A torch cable runs in a sheet-metal trough beside a robot's upper arm. This support holds the trough near the shoulder, where it stands furthest off. Origin: the arm tube's axis, in a plane square to it; sizes in mm.

- Arm tube: 102 diameter, thin-walled and painted. No holes may be made in it, and the support must be adjustable round it.
- The trough's middle lies 301.6 from the axis; it leans 19° to the tube.
- The trough's walls are 49.5 apart inside. M5 screws enter from both sides, 8 below and 6 above its middle.
- A strip of trough floor, 16 wide, crosses 23 below the middle.
- The 20 mm cable runs through the middle and must lift out upward with both ends connected.
- Load: half of about 3 kg, plus 10 N of cable pull.
- Quantity: 80 a year.

A flat plate can do all of this: a ring round the tube, an arm, and a fork. I cut it by laser from 12 mm 6061-T6. Only the bore, the edges and the screw holes need further work.

The ring is 125 mm outside with a bore of 102.25 mm, so it slides over the paint. A 6 mm slit runs from the bore into the arm's window, and one M5 screw across it, 76 mm from the axis, closes the clamp. Weight and cable pull turn the ring with at most (15 + 10) N × 0.302 m = 7.5 N m.

The arm is 36 mm wide. A window of 18 mm leaves two 9 mm ribs and saves weight on a moving link.

The fork is 49 mm wide, which gives 0.25 mm a side in the trough. Its gap of 27 mm is open at the top, so the cable lifts out, and it reaches 30 mm below the middle to clear the floor strip. The edges in the gap are rounded to 3 mm, because the cable may rub there.

The model, in FreeCAD:

```python
"""Long bracket."""

import math

import FreeCAD as App
import Part
from FreeCAD import Vector


CLEAR = {3: 3.4, 4: 4.5, 5: 5.5, 6: 6.6, 8: 9.0, 10: 11.0}


class UPPER_TUBE:
    d = 102


class GUIDE:
    lean = 19
    start = (152, 314)
    width = 57
    t = 2
    screw = (5, 12)


class CLAMP:
    at = (188, 515)
    t = 12
    ring = 125
    arm = 36
    slit = 6
    window = (18, 90, 10)
    screw = (5, 35)
    screw_at = 76
    head = 48
    fork = (27, 14)
    fork_floor = 30
    fork_round = 3


class TROUGH:
    screw_drop = 8  # drops are from the guide's middle, down the fork
    lid_drop = -6


CLAMP_BORE = UPPER_TUBE.d + 0.25  # slides over the paint


def tan(degrees):
    return math.tan(math.radians(degrees))


def bracket_height(at):
    """How far the guide's middle stands off the upper arm's axis, at that distance from the shoulder."""
    return GUIDE.start[1] - (at - GUIDE.start[0]) * tan(GUIDE.lean)


FORK_WIDTH = GUIDE.width - 4 * GUIDE.t
CLAMP_SCREW_AT = Vector(CLAMP.screw_at, CLAMP.arm / 2, 0)


def block(start, length, width, height):
    """A box along x, centred in y and z."""
    return Part.makeBox(length, width, height, Vector(start, -width / 2, -height / 2))


def upright_edges(shape):
    return [e for e in shape.Edges if abs(e.CenterOfMass.z) < 0.01]


def rounded_block(start, length, width, height, radius):
    box = block(start, length, width, height)
    return box.makeFillet(radius, upright_edges(box))


def bracket_body(at):
    """A ring on the arm's tube, an arm with a window, and a fork that holds the trough and lets the cable by."""
    (gap, over), (wide, start, web) = CLAMP.fork, CLAMP.window
    top = bracket_height(at) + over
    head_start = top - CLAMP.head

    ring = Part.makeCylinder(CLAMP.ring / 2, CLAMP.t, Vector(0, 0, -CLAMP.t / 2))
    body = ring.fuse(block(0, top, CLAMP.arm, CLAMP.t)).removeSplitter()
    corners = [e for e in upright_edges(body)
               if e.CenterOfMass.x < CLAMP.ring / 2 and abs(abs(e.CenterOfMass.y) - CLAMP.arm / 2) < 0.01]
    body = body.makeFillet(15, corners)

    body = body.fuse(rounded_block(head_start, CLAMP.head, FORK_WIDTH, CLAMP.t, 2)).removeSplitter()
    corners = [e for e in upright_edges(body)
               if abs(e.CenterOfMass.x - head_start) < 0.01 and abs(abs(e.CenterOfMass.y) - CLAMP.arm / 2) < 0.01]
    body = body.makeFillet(4, corners)

    r, z = gap / 2, -CLAMP.t
    floor = bracket_height(at) - CLAMP.fork_floor
    upper, lower = Vector(floor + r, r, z), Vector(floor + r, -r, z)
    fork = Part.Wire([
        Part.Arc(upper, Vector(floor, 0, z), lower).toShape(),
        Part.makeLine(lower, Vector(top + 1, -r, z)),
        Part.makeLine(Vector(top + 1, -r, z), Vector(top + 1, r, z)),
        Part.makeLine(Vector(top + 1, r, z), upper),
    ])
    body = body.cut(Part.Face(fork).extrude(Vector(0, 0, 2 * CLAMP.t)))

    return body.cut(rounded_block(start, head_start - web - start, wide, 2 * CLAMP.t, 4))


def drill(shape, point, way, d, depth):
    return shape.cut(Part.makeCylinder(d / 2, depth, point, way))


at = CLAMP.at[0]

bracket = bracket_body(at)
in_fork = [e for e in bracket.Edges
           if abs(abs(e.CenterOfMass.z) - CLAMP.t / 2) < 0.01
           and abs(e.CenterOfMass.y) < CLAMP.fork[0] / 2 + 0.01
           and e.CenterOfMass.x > bracket_height(at) - CLAMP.fork_floor - 1]
bracket = bracket.makeFillet(CLAMP.fork_round, in_fork)

bracket = bracket.cut(Part.makeCylinder(CLAMP_BORE / 2, 2 * CLAMP.t, Vector(0, 0, -CLAMP.t)))
bracket = bracket.cut(block(0, CLAMP.window[1] + 1, CLAMP.slit, 2 * CLAMP.t))

bracket = drill(bracket, CLAMP_SCREW_AT, Vector(0, -1, 0), CLAMP.screw[0], CLAMP.arm)
bracket = drill(bracket, CLAMP_SCREW_AT, Vector(0, -1, 0), CLEAR[CLAMP.screw[0]], CLAMP.arm / 2)
for drop in (TROUGH.screw_drop, TROUGH.lid_drop):
    point = Vector(bracket_height(at) - drop, FORK_WIDTH / 2, 0)
    bracket = drill(bracket, point, Vector(0, -1, 0), GUIDE.screw[0], FORK_WIDTH)

result = bracket
Part.show(result)
```
